This is the handle of a quarter-turn shut-off plug on a dispenser's spout; it points along the spout when open and across it when shut, and must itself stop at both ends under 0.3 N m. From the top face of the plug's 11.5 mm collar, a stem rises 9 mm: 8.5 mm across, two flats 6.5 mm apart square to the spout, and a 7.7 mm groove from 4.5 to 6.5 mm. The valve block's top is 2 mm below that face and has a track 3 mm deep between 5.9 and 8.5 mm radius, whose end walls lie 2.8 mm outside the radial lines at 135° and 225° from the spout; the plug sinks up to 0.5 mm as it wears, a nut on the spout reaches up to 3.2 mm below the face, and 10,000 handles are made a year.

The handle reaches 24 mm from the axis and is 5 mm wide. Gripped at 20 mm, the full 0.3 N m is 15 N on a finger.

The hub matches the collar at 11.5 mm. Its socket is 0.2 mm tight on the stem, the two flats carry the torque, and a small bead snaps into the groove, so no screw is needed.

Behind the hub, at 135° to the handle, a buttress carries a finger 5.6 mm wide down into the track. In that width it meets the end walls exactly 90° apart. At 7.2 mm radius it takes 300 / 7.2 = 42 N on about 12 mm², or 3.5 N/mm² in shear. It ends 0.5 mm above the track's floor, and the buttress's foot clears the block by as much, so the plug can sink as it wears.

PP is moulded in one pull, parted at the underside. One core forms the socket, the finger and a slot that thins the handle.

CAD program (CadQuery, mm):

```python
"""Lever."""

from math import radians, tan
import cadquery as cq

DRAFT = 0.5
TAPER = tan(radians(DRAFT))
LEVER_D, LEVER_H, LEVER_REACH, LEVER_W, LEVER_TIP_H, COLLAR_H = 11.5, 11.5, 24, 5, 6, 2
PLUG_SINK = 0.5
STEM_D = 8.5
STEM_FLATS = 6.5
STEM_H = 9
STEM_TIGHT = 0.2
STEM_GROOVE_Z = 4.5
GROOVE_W = 2
FINGER_AT, FINGER_W, FINGER_H, FINGER_IN, FINGER_OUT, BUTTRESS_W = 135, 5.6, 2.5, 6.1, 8.3, 8.4


def revolved(points):
    """An outline of (r, z) turned about Z."""
    return cq.Workplane("XZ").polyline(points).close().revolve(360, (0, 0, 0), (0, 1, 0))


r = LEVER_D / 2
side = (
    cq.Workplane("XZ")
    .polyline([(0, 0), (LEVER_REACH + 1, 0), (LEVER_REACH + 1, LEVER_TIP_H - 0.8), (0, LEVER_H + 0.6)])
    .close()
    .extrude(LEVER_W, both=True)
)
lever = (
    cq.Workplane("XY")
    .center(LEVER_REACH / 2, 0)
    .slot2D(LEVER_REACH, LEVER_W)
    .extrude(LEVER_H, taper=2)
    .intersect(side)
    .cut(cq.Workplane("XY").box(r - 1.5, LEVER_W + 1, 2 * LEVER_H, centered=(False, True, False)))
)
lever = lever.faces(">Z").edges("not <X").fillet(1)
lever = lever.union(cq.Workplane(obj=cq.Solid.makeCone(r, r - 0.2, LEVER_H)))
lever = lever.edges(">Z").fillet(0.5)

# Behind the hub a buttress, its foot and the stop finger under it
for z, height, width, inner, outer in (
    (0, LEVER_H - 2.5, BUTTRESS_W, r - 1, FINGER_OUT),
    (0, PLUG_SINK - COLLAR_H, BUTTRESS_W, FINGER_IN - 0.1, FINGER_OUT),
    (PLUG_SINK - COLLAR_H, -FINGER_H - PLUG_SINK, FINGER_W, FINGER_IN, FINGER_OUT - 0.05),
):
    y, end, draft = width / 2, z + height, abs(height) * TAPER
    ring = revolved([(-inner, z), (-outer, z), (-outer + draft, end), (-inner - draft, end)])
    block = (
        cq.Workplane("YZ")
        .polyline([(-y, z), (y, z), (y - draft, end), (draft - y, end)])
        .close()
        .extrude(LEVER_D)
        .intersect(ring)
    )
    lever = lever.union(block.rotate((0, 0, 0), (0, 0, 1), FINGER_AT))

# coring of the handle
lever = lever.cut(
    cq.Workplane("XY").center(r + 9.5, 0).slot2D(12, 1.8).extrude(LEVER_TIP_H - 1.5, taper=1)
)

# Tight socket for the stem and its flats, with a bead that lies in the stem's groove
mouth, bead, depth = (STEM_D - STEM_TIGHT) / 2, STEM_GROOVE_Z + GROOVE_W, STEM_H + 0.3
socket = revolved([
    (0, 0), (mouth + 0.3, 0), (mouth, 0.6), (mouth - 0.04, bead - 1.8), (mouth - 0.2, bead - 0.4), (mouth - 0.06, bead),
    (mouth - depth * TAPER, depth), (0, depth),
])
flats = cq.Workplane("XY").rect(STEM_FLATS + 0.06, LEVER_D).extrude(depth, taper=DRAFT)
lever = lever.cut(flats.intersect(socket))

result = lever
```
